We need the front shield of a 100 W motor, which also mounts it in a robot's elbow. Datum: the motor's axis on the housing's front face, Z toward the belt.

The motor: 42 mm square, 38 mm bore, four M3 on a 44 mm circle at 45°. Its 698 bearing (8 × 19 × 6) lies from z = −2 to 4. The seat it bolts up to is at z = 7, with three M4 threads at (−29.6, −15.9), (−47.6, −8.9) and (−49.6, 16.6). The plate must slide 1.5 mm each way along a line at −17° to tension the belt, which pulls up to 100 N. Room: x from −57 to 23, y from −22 to 23, with corners of 9.7 mm radius, slide included.

A 14.3 mm tube on the joint's axis, at (−29.6, 9.1), turns with the next link and ends level with z = 0. An 11 mm cable bundle runs on out of it. The motor must come off downward with those cables in place. 600 a year.

Taking the motor off round a threaded cable bundle means the plate cannot close round the joint's axis. It has a window there, 16.5 mm wide and 19.5 mm long, which clears the tube through the whole slide. From the window a 13 mm way leads to the edge: lower the plate off the tube, and the 11 mm bundle passes out sideways.

The plate is milled from 6061, 7 mm thick and 9 mm over the bearing's hub. A 37.96 mm spigot centres it in the motor, and the bearing is glued into a 19.03 mm seat with a lip in front. The motor's screws are counterbored below the belt.

Two M4 slots are 7.5 mm long, set at −17°. The third lies in the corner beside the way and is open at the edge. Each screw needs a 9 mm washer, 0.8 mm thick: a bare 7 mm head would bear on only 9 mm² beside the slot, at 380 MPa, and sink into the 6061; the washer bears on 25 mm², at 140 MPa. At 3.5 kN each, the three screws hold 3 × 3,500 × 0.15 = 1.6 kN against the belt's 100 N.

The model, in build123d:

```python
"""J4 motor plate."""

import math
from collections import namedtuple
from functools import cache
from build123d import *

CLEAR = {2.5: 2.9, 3: 3.4, 4: 4.5, 5: 5.5, 6: 6.6, 8: 9}
HEAD = {2.5: 4.5, 3: 5.5, 4: 7, 5: 8.5, 6: 10, 8: 13}  # ISO 4762
Bearing = namedtuple("Bearing", "name bore d width")
B688 = Bearing("688", 8, 16, 5)
B698 = Bearing("698", 8, 19, 6)
LEAD = 0.5
SLIP = 0.04
BOND = 0.03
Motor = namedtuple("Motor", "watts side corner screw_r screw stator stack rotor front front_at bearing nose nose_to brake brake_l brake_r brake_screw encoder")
M100 = Motor(100, 42, 51, 22, 3, 38, 28, 22, B698, -2, B688, 6, 15, 32, 14, 13, 2.5, 28)
PLATE_T = 7
SPIGOT = 1.5
BEARING_WALL = 2
Pulley = namedtuple("Pulley", "teeth pitch face bore screw screw_l")
Belt = namedtuple("Belt", "length width small large")
BELT4 = Belt(141, 6, Pulley(20, 3, 6.6, 6, 3, 5), Pulley(32, 3, 6.6, 19, 3, 4))
SLOTTED = 1.5  # the motor plates slide so far each way: in to take the belt, then out under a spring balance before they are tightened
Hub = namedtuple("Hub", "x y r")  # in an outline: a round end about this centre; a plain triple is a corner with its radius
SLEEVE4_WINDOW = 16.5
BELT4_LEAN = -17
M4_PLATE_SCREWS = [(0, -25), (-18, -18), (-20, 7.5)]
M4_FORK, M4_FORK_ANGLE = 13, 195  # the way by which the harness leaves the plate
Cut = namedtuple("Cut", "kind at d depth through lead")
CUTS = []  # the round holes and seats, as they are drawn; slots and window are not listed


def way(degrees):
    return Vector(math.cos(math.radians(degrees)), math.sin(math.radians(degrees)))


def polar(pcd, angles):
    return [tuple(way(angle) * pcd / 2)[:2] for angle in angles]


def ring(pcd, count, phase=0):
    return polar(pcd, [phase + 360 * k / count for k in range(count)])


def on_z(z, spots=((0, 0),), up=1):
    """Places on a face that looks along +Z or -Z; each has its own Z pointing out of the metal."""
    return [Location(Plane((x, y, z), (1, 0, 0), (0, 0, up))) for x, y in spots]


def outline(nodes, inset=0):
    """A closed outline of lines and arcs, anticlockwise through hubs and rounded corners, drawn inset."""
    reach = [p.r if isinstance(p, Hub) else 0 for p in nodes]
    sides, arcs = [], []
    for k, a in enumerate(nodes):
        n = (k + 1) % len(nodes)
        span = Vector(nodes[n][0] - a[0], nodes[n][1] - a[1])
        angle = math.degrees(math.atan2(span.Y, span.X) - math.acos((reach[k] - reach[n]) / span.length))
        sides.append((angle, way(angle).dot(Vector(a[0], a[1])) + reach[k] - inset))
    for p, (a, c), (b, d) in zip(nodes, sides[-1:] + sides, sides):
        turn = (b - a) % 360
        if isinstance(p, Hub):
            centre, r = Vector(p.x, p.y), p.r - inset
        else:
            turn -= 360 * (turn > 180)
            r, m, n = max(p[2] - inset, 1) if turn > 0 else -p[2] - inset, way(a), way(b)
            centre = Vector((c - r) * n.Y - (d - r) * m.Y, (d - r) * m.X - (c - r) * n.X) / m.cross(n).Z
        arcs.append([centre + way(a + turn * t) * r for t in (0, 0.5, 1)])
    return Face(Wire([e for a, b in zip(arcs, arcs[1:] + arcs) for e in (Edge.make_three_point_arc(*a), Edge.make_line(a[2], b[0]))]))


def disc(d, x=0, y=0):
    return Face(Wire.make_circle(d / 2, Plane((x, y, 0))))


def oval(length, width, x=0, y=0, angle=0):
    step = way(angle) * (length - width) / 2
    return outline([Hub(x - step.X, y - step.Y, width / 2), Hub(x + step.X, y + step.Y, width / 2)])


def polygon(points):
    return Face(Wire.make_polygon([(*p, 0) for p in points]))


def upright(face, y=0):
    """A flat figure in (x, z), stood up at y."""
    return Plane.XZ.offset(-y) * face


def along(face, z0, z1):
    return Solid.extrude(Pos(0, 0, z0) * face, (0, 0, z1 - z0))


def spun(points):
    return Solid.revolve(upright(polygon(points)), 360, Axis.Z)


def hole(kind, places, d, depth, section, through=False, lead=0):
    CUTS.extend(Cut(kind, at, d, depth, through, lead) for at in places)
    tool = spun(section)
    add([at * tool for at in places], mode=Mode.SUBTRACT)


def drill(places, d, depth, above=0):
    """Holes through a wall of that depth, with the drill's run-out."""
    depth += 0.3
    hole("drill", places, d, depth, [(0, above), (0, -depth - 0.3 * d), (d / 2, -depth), (d / 2, above)], True)


def sink(places, d, depth, above=0):
    """Flat-bottomed counterbores."""
    hole("sink", places, d, depth, [(0, above), (0, -depth), (d / 2, -depth), (d / 2, above)])


def seat(places, d, depth, through=False, lead=LEAD):
    """H7 bores for bearings and pilots, with their lead-in."""
    hole("seat", places, d, depth, [(0, 0), (0, -depth), (d / 2, -depth), (d / 2, -lead), (d / 2 + lead, 0)], through, lead)


def recess(places, d, depth, above=0, through=False):
    """Round clearance pockets."""
    hole("recess", places, d, depth, [(0, above), (0, -depth), (d / 2, -depth), (d / 2, above)], through)


def cut(*solids):
    add(list(solids), mode=Mode.SUBTRACT)


def prism(face, z0, z1, mode=Mode.ADD):
    extrude(Pos(0, 0, z0) * face, z1 - z0, dir=(0, 0, 1), mode=mode)


def centres(belt):
    """The distance between the pulleys that a stock belt gives."""
    small, large = (p.teeth * p.pitch / math.pi for p in (belt.small, belt.large))
    free = belt.length - math.pi * (small + large) / 2
    return (free + math.sqrt(free ** 2 - 2 * (large - small) ** 2)) / 4


def shoulders(bearing):
    """The diameters of a shaft's and a housing's shoulder, each of which meets one ring only."""
    return round(bearing.bore + 0.28 * (bearing.d - bearing.bore), 1), round(bearing.d - 0.3 * (bearing.d - bearing.bore))


M4_XY = tuple(way(BELT4_LEAN) * centres(BELT4))[:2]
M4_PLATE = [(-25 - M4_XY[0], -21, 8), (21, -21, 8), (21, 21.5, 8), (-25 - M4_XY[0], 21.5, 8)]


def motor_screw_holes(m, turned=0):
    places = on_z(PLATE_T, ring(2 * m.screw_r, 4, 45 + turned))
    drill(places, CLEAR[m.screw], PLATE_T)
    sink(places, HEAD[m.screw] + 0.5, m.screw + 0.2)


def belt_plate(m, nodes, slots, size, turned=0, lean=0, fork=()):
    """The front shield of a motor that drives a belt: slotted along the belt, to tension it."""
    with BuildPart() as plate:
        prism(outline(nodes), 0, PLATE_T)
        prism(disc(m.stator - SLIP), -SPIGOT, 0)
        prism(disc(m.front.d + 2 * BEARING_WALL), m.front_at, 0)
        seat(on_z(m.front_at, up=-1), m.front.d + BOND, m.front.width, lead=0.3)
        recess(on_z(m.front_at + m.front.width, up=-1), shoulders(m.front)[1], PLATE_T - m.front_at - m.front.width, through=True)
        motor_screw_holes(m, turned)
        cut(*[along(oval(CLEAR[size] + 2 * SLOTTED, CLEAR[size], x, y, lean), 0, PLATE_T) for x, y in slots])
        for face in fork:
            prism(face, 0, PLATE_T, Mode.SUBTRACT)
    return plate.part


def j4_plate_fork():
    """The sleeve's window and its way to the edge; the screw's slot in the corner beside it is open too."""
    axis, reach = -Vector(M4_XY), 30
    mouth, corner = axis + way(M4_FORK_ANGLE) * reach / 2, axis + Vector(M4_PLATE_SCREWS[-1]) - way(BELT4_LEAN) * SLOTTED
    return (oval(SLEEVE4_WINDOW + 2 * SLOTTED, SLEEVE4_WINDOW, axis.X, axis.Y, BELT4_LEAN), oval(reach + M4_FORK, M4_FORK, mouth.X, mouth.Y, M4_FORK_ANGLE),
            oval(CLEAR[4] + 4 * SLOTTED, CLEAR[4], corner.X, corner.Y, BELT4_LEAN))


@cache
def make_j4_motor_plate():
    """The cable sleeve ends in its fork, clear of the rim; lowered, the motor comes off the harness."""
    x0, y0 = M4_XY
    return belt_plate(M100, M4_PLATE, [(x - x0, y - y0) for x, y in M4_PLATE_SCREWS[:-1]], 4, lean=BELT4_LEAN, fork=j4_plate_fork())


result = make_j4_motor_plate()
```
